The user raises and lowers a counterweighted glass sash by a handle across its lower edge, many times a day, often in gloves.

Datum: the glass's front face and its lower edge.

- Glass: 5 mm toughened, flat, no holes available for the handle.
- The handle moves between two pillars 490 mm apart, centred on the glass.
- It may stand out at most 20 mm from the glass and reach at most 40 mm up, to keep the view.
- With the sash shut, a steel worktop lies 6 mm below the glass's edge.
- Load: 150 N up or down when the sash is forced against its stops, possibly by one hand 80 mm wide.
- It should be light, as its weight has to be balanced.
- Wiped with alcohol.
- Quantity: 1,000 a year.

Without holes in the glass the handle must be bonded, so it needs a broad flat back and a lip for the fingers. Both come in one extruded section of aluminium 6063-T6, painted white.

The back is 30 mm high, 2 mm thick and 484 mm long, which leaves 3 mm to each pillar. Silicone over 484 x 30 mm carries 150 N at 0.01 MPa in shear.

The lip is 1.6 mm thick, stands out to 16 mm from the glass and hooks downward, so gloved fingers do not slip off. If one hand pulls with 150 N at its outer edge, 14 mm from the back, 80 mm of lip sees 2,100 / (80 x 1.6² / 6) = 62 MPa, well under the alloy's yield of about 170 MPa.

After sawing, the lip is milled away for 6 mm at each end, which leaves 9 mm between it and the pillar.

The part in OpenSCAD (millimetres):

```openscad
/*
Pull rail.

Y runs up the glass and Z out from its front face. The origin is the middle of
the back's lower edge, which sits 3 mm above the glass's lower edge.
*/

$fn = 96;

RAIL_L = 484;
RAIL_H = 30;
RAIL_T = 2;
LIP_OUT = 14;
LIP_DROP = 7;
LIP_T = 1.6;
LIP_DOWN = 7;
LIP_SHORT = 6;
BEAD = 3;
FILLET = 0.6;
eps = 0.01;

top = RAIL_H - LIP_DOWN;
out = RAIL_T + LIP_OUT;
bend = 5 + LIP_T / 2;  // outside radius of the lip

// points of a quarter arc about c, from angle a to angle b
function arc(c, r, a, b) =
    let (n = $fn / 4)
    [for (i = [0:n]) let (t = a + (b - a) * i / n) c + r * [cos(t), sin(t)]];

// extrudes a YZ profile along X, centred
module along_x(length) {
    rotate([90, 0, 90])
        linear_extrude(height = length, center = true)
            children();
}

// flat rail with the bead along its top edge
module plate() {
    along_x(RAIL_L)
        polygon(concat(
            [[0, 0], [RAIL_H, 0]],
            arc([RAIL_H - FILLET, BEAD - FILLET], FILLET, 0, 90),
            arc([RAIL_H - BEAD + FILLET, BEAD - FILLET], FILLET, 90, 180),
            [[RAIL_H - BEAD, RAIL_T], [0, RAIL_T]]
        ));
}

// the lip stops short of each end
module lip() {
    tip = top - LIP_DROP;
    centre = [top - bend, out - bend];

    along_x(RAIL_L - 2 * LIP_SHORT)
        polygon(concat(
            [[top, RAIL_T - eps]],
            arc(centre, bend, 0, 90),
            arc([tip + FILLET, out - FILLET], FILLET, 90, 180),
            arc([tip + FILLET, out - LIP_T + FILLET], FILLET, 180, 270),
            arc(centre, bend - LIP_T, 90, 0),
            [[top - LIP_T, RAIL_T - eps]]
        ));
}

union() {
    plate();
    lip();
}
```
